The hub seats a 0.6 kg centrifuge rotor on its motor shaft at 9,000 rpm; heights run from the large end of the shaft's cone, which is 15 mm across there, tapers 1:5, is 15 mm long and has a driver pin that needs a groove 5 mm wide, 26 mm long and 6 mm high. An aluminium bowl sits on top, with a 36 mm recess from 26 to 29 mm, and is held by four M4 screws on a 27 mm circle whose ends reach down to 17.9 mm. An M6 screw with a flange of 12 x 4.4 mm, on a 12 x 1.6 mm washer, clamps the hub with up to 4.2 kN and must be able to rise 4 mm before it meets the bowl at 29 mm; 300 hubs a year are needed, washed often and changed by hand.

The cone centres the rotor and is seated again at every change, so I want a harder metal than aluminium that resists washing and still cuts well: stainless 303. It is turned, with taper and outside in one chucking so that the bowl runs true to the shaft.

The socket is 16 mm deep, 1 mm more than the cone, so the taper seats before the end does. The outside is 36.02 mm, a 0.02 mm grip in the bowl's recess, so the two cannot shift once balanced.

Counting down from the bowl at 29 mm, 4 of rise, 4.4 of flange and 1.6 of washer put the washer's seat at 19 mm. That leaves a 3 mm web over the socket to take the clamp load. The chamber above it is 12.3 mm across and centres the washer.

The M4 threads run 13 mm deep, past the screws' ends, and the drill goes 2.5 mm further for the tap. The pin groove has round ends for an end mill and a 0.8 mm lead-in to help the pin find it.

The model, in build123d:

```python
"""Hub."""

from math import radians, tan
from build123d import *

BASE_Z = 26
REGISTER_DEPTH = 3
HUB_D, HUB_BREAK = 36, 0.5
HUB_H = BASE_Z + REGISTER_DEPTH
REGISTER_GRIP = 0.02  # H7/p6: the bowl cannot shift on the hub once the two are balanced
CONE_D, CONE_TAPER, CONE_DEPTH = 15, 1 / 5, 16  # socket for the centrifuge's own 1:5 motor cone
DRIVE_W, DRIVE_L, DRIVE_DEPTH, DRIVE_LEAD = 5, 26, 6, 0.8  # groove for the motor shaft's driver pin
WEB, WEB_HOLE_D, CHAMBER_D = 3, 6.6, 12.3  # the chamber centres the washer
BOLTS, BOLT_CIRCLE, BOLT_START = 4, 27, 45
BOLT_D = 4
TAP_DRILL_D, TAP_DEPTH, TAP_DRILL_DEPTH = 3.3, 13, 15.5
WASHER_Z = CONE_DEPTH + WEB
DRILL_POINT = 118


def corner(sketch, x, y):
    """The corner of a section that lies nearest to x, y."""
    return sketch.vertices().sort_by_distance((x, y, 0))[0]


def point(d, angle=DRILL_POINT):
    """The length of a drill's point."""
    return d / 2 / tan(radians(angle / 2))


def drilled(d, depth):
    """A blind drilled hole with its point, from z = 0 down."""
    with BuildPart() as hole:
        with BuildSketch(Plane.XZ):
            Polygon((0, 0), (0, -depth - point(d)), (d / 2, -depth), (d / 2, 0), align=None)
        revolve(axis=Axis.Z)
    return hole.part


r, tap_hole = (HUB_D + REGISTER_GRIP) / 2, drilled(TAP_DRILL_D, TAP_DRILL_DEPTH)
with BuildPart() as hub:
    with BuildSketch(Plane.XZ) as section:
        Polygon((CONE_D / 2, 0), (r, 0), (r, HUB_H), (CHAMBER_D / 2, HUB_H), (CHAMBER_D / 2, WASHER_Z),
                (WEB_HOLE_D / 2, WASHER_Z), (WEB_HOLE_D / 2, CONE_DEPTH),
                ((CONE_D - CONE_TAPER * CONE_DEPTH) / 2, CONE_DEPTH), align=None)
        chamfer([corner(section, r, 0), corner(section, r, HUB_H), corner(section, CONE_D / 2, 0)], HUB_BREAK)
    revolve(axis=Axis.Z)
    with BuildSketch():
        SlotOverall(DRIVE_L, DRIVE_W)
    extrude(amount=DRIVE_DEPTH, mode=Mode.SUBTRACT)
    with BuildSketch():
        SlotOverall(DRIVE_L + 2 * DRIVE_LEAD, DRIVE_W + 2 * DRIVE_LEAD)
    extrude(amount=DRIVE_LEAD, taper=45, mode=Mode.SUBTRACT)
    with Locations((0, 0, HUB_H)), PolarLocations(BOLT_CIRCLE / 2, BOLTS, BOLT_START):
        add(tap_hole, mode=Mode.SUBTRACT)
        Hole(BOLT_D / 2, TAP_DEPTH)

result = hub.part
```
